A joint motor's front bearing needs a carrier that also centres the reducer on the motor. Measure from the front face of the motor's housing, positive toward the reducer.

- Housing: a 62 counterbore, 7 deep, ending on a step to 60.
- Bearing: 25 x 37 x 7, from -7 to 0. It is already on the shaft when the carrier goes on from the front. A wave washer at the other end of the motor pushes it forward with a light preload.
- The bearing's inner ring, 29 across, must turn free.
- Reducer: a centring bore 62.04 across, from 0 to +1.7. Its rotating parts start at +2. It is a strain wave gear: when it drives, it pushes the shaft forward with up to about 90 N.
- The shaft turns at up to 2,500 rpm; dry indoor use.
- Quantity: 80 a year.

One ring can do both jobs if its bore and outside are true to each other, so I turn it from 6061 bar.

The outside is 61.97. That leaves 0.03 in the housing for retaining compound, which needs no screws and no extra length. The ring rests on the housing's step and is 8.5 long, so it stands 1.5 proud of the face. This rim centres the reducer with 0.07 play and keeps 0.5 from its rotating parts.

The 37 bore is open to the rear, because the ring is pushed over a bearing that is already in place. A lip 1.5 thick closes the front and takes the preload. Its 33 opening leaves 2 mm round the inner ring. Only the bond holds the ring against the preload and the reducer's push of up to 90 N. Spread over some 1,100 mm2 that is about 0.1 MPa, and a cured retaining compound bears many times as much. If it let go, ring and shaft would creep forward and the preload would be lost, so the seat must be clean and the compound fully cured. Chamfers lead it into housing and reducer.

The model, in build123d:

```python
"""Bearing plate 25. z runs toward the reducer; the housing's front face, the brief's datum, lies at z = 3."""

import math
from dataclasses import dataclass
from build123d import *

BOND = 0.06
RETAINED = 0.03  # play of a seat that takes retaining compound
LEAD_IN = 0.5


def outline(corners, plane=Plane.XY):
    """A face through corners (u, v) or (u, v, radius)."""
    points, marks = [Vector(*c[:2]) for c in corners], []
    for k, corner in enumerate(corners):
        here, radius = points[k], corner[2] if len(corner) > 2 else 0
        back, on = (points[k - 1] - here).normalized(), (points[(k + 1) % len(points)] - here).normalized()
        if radius:
            half = math.radians(back.get_angle(on)) / 2
            crown = here + (back + on).normalized() * (radius / math.sin(half) - radius)
            marks.append([here + back * (radius / math.tan(half)), crown, here + on * (radius / math.tan(half))])
        else:
            marks.append([here])
    edges = []
    for mark, following in zip(marks, marks[1:] + marks[:1]):
        if len(mark) == 3:
            edges.append(Edge.make_three_point_arc(*mark))
        if (mark[-1] - following[0]).length > 1e-6:
            edges.append(Edge.make_line(mark[-1], following[0]))
    face = Face(Wire(edges))
    return plane * (face if face.normal_at().Z > 0 else -face)


def bolt_circle(diameter, count, z=0, first=0, centre=(0, 0)):
    return [polar(diameter / 2, first + 360 * k / count, z, centre) for k in range(count)]


def polar(radius, angle, z=0, centre=(0, 0)):
    return centre[0] + radius * math.cos(math.radians(angle)), centre[1] + radius * math.sin(math.radians(angle)), z


def turned(profile, frame=Location(), mode=Mode.ADD):
    """Revolves (diameter, z) corners about the frame's z axis; a third number is a corner's radius."""
    section = outline([(c[0] / 2, *c[1:]) for c in profile], Plane.XZ)
    add(frame * Solid.revolve(section, 360, Axis.Z), mode=mode)


@dataclass(frozen=True)
class Size:
    """One size of joint drive, named after its strain wave gear."""
    name: int
    barrel: float
    flange: tuple  # diameter, thickness on the can, thickness on the gear
    bolts: tuple  # circle, count, thread, length
    gear: tuple  # diameter, length
    out_bolts: tuple  # circle, count, thread, length
    web: float
    can: float
    stator: tuple  # outside, bore, length
    bearing: tuple  # number, bore, outside, width
    cable_bore: float
    brake: tuple  # length, N m, thread, screw length
    plug: str
    grams: tuple  # gear, stator, rotor, brake

    rating: tuple  # of the gear, N m: rated, average limit, repeated peak
    bundle: float  # the sleeved bus that passes through it

    hub_bore = property(lambda s: s.flange[0] + 0.6)
    cup = property(lambda s: round(2.54 * s.name) + 1)  # the size is the pitch diameter in tenths of an inch
    cup_depth = property(lambda s: round(3 + 0.55 * s.name))
    out_z = property(lambda s: s.flange[1] + s.gear[1])
    shaft = property(lambda s: s.bearing[1])
    pilot = property(lambda s: s.cable_bore + 7)
    plate_z = property(lambda s: s.flange[1] - s.bearing[3])
    stator_z = property(lambda s: s.plate_z - 1 - s.stator[2])
    wall_z = property(lambda s: s.stator_z - 2)
    can_z = property(lambda s: s.wall_z - s.bearing[3] - 2.5)
    brake_z = property(lambda s: s.can_z - s.brake[0])
    board_z = property(lambda s: s.brake_z - 5.5)
    slim = property(lambda s: s.can - s.stator[0] < 4)  # its can is bored straight, and the bearing plate's collar sits on the can's face
    pin = property(lambda s: s.bolts[2])  # a dowel in the gear's case clocks the drive in its seat, one in its output clocks the next link
    rim = property(lambda s: min(s.can / 2 - 4.2, (s.stator[0] - s.brake[2]) / 2))  # radius of the rear screws and leads

    def seat_screws(self, z):
        return bolt_circle(*self.bolts[:2], z, 180 / self.bolts[1])

    def out_screws(self, z):
        return bolt_circle(*self.out_bolts[:2], z)

    def seat_pin(self, z):
        return [polar(self.bolts[0] / 2, 180, z)]

    def out_pin(self, z):
        return [polar(self.out_bolts[0] / 2, 180 / self.out_bolts[1], z)]

    def rear_screws(self, z):
        return [polar(self.rim, angle, z) for angle in (48, 132, 255)]


LARGE = Size(25, 92, (85, 3, 15), (79, 10, 3, 25), (73, 37), (42, 6, 5, 12), 6, 66, (60, 37, 24), (6805, 25, 37, 7), 19, (12, 1.2, 3, 25), "Nano-Fit 2x3",
             (1200, 260, 70, 210), (47, 75, 110), 3.3)
s = LARGE

outside, top, race = s.stator[0] + 2 - RETAINED, s.flange[1] + 1.5, s.bearing[2]
body = s.stator[0] + BOND - RETAINED if s.slim else outside
collar = [(body, s.flange[1]), (outside, s.flange[1])] if s.slim else []
with BuildPart() as part:
    turned([(race + 0.6, s.plate_z), (body - 2 * LEAD_IN, s.plate_z), (body, s.plate_z + LEAD_IN), *collar, (outside, top - 0.3), (outside - 0.6, top),
            (race - 4, top), (race - 4, s.flange[1]), (race, s.flange[1]), (race, s.plate_z + 0.3)])

result = part.part
```
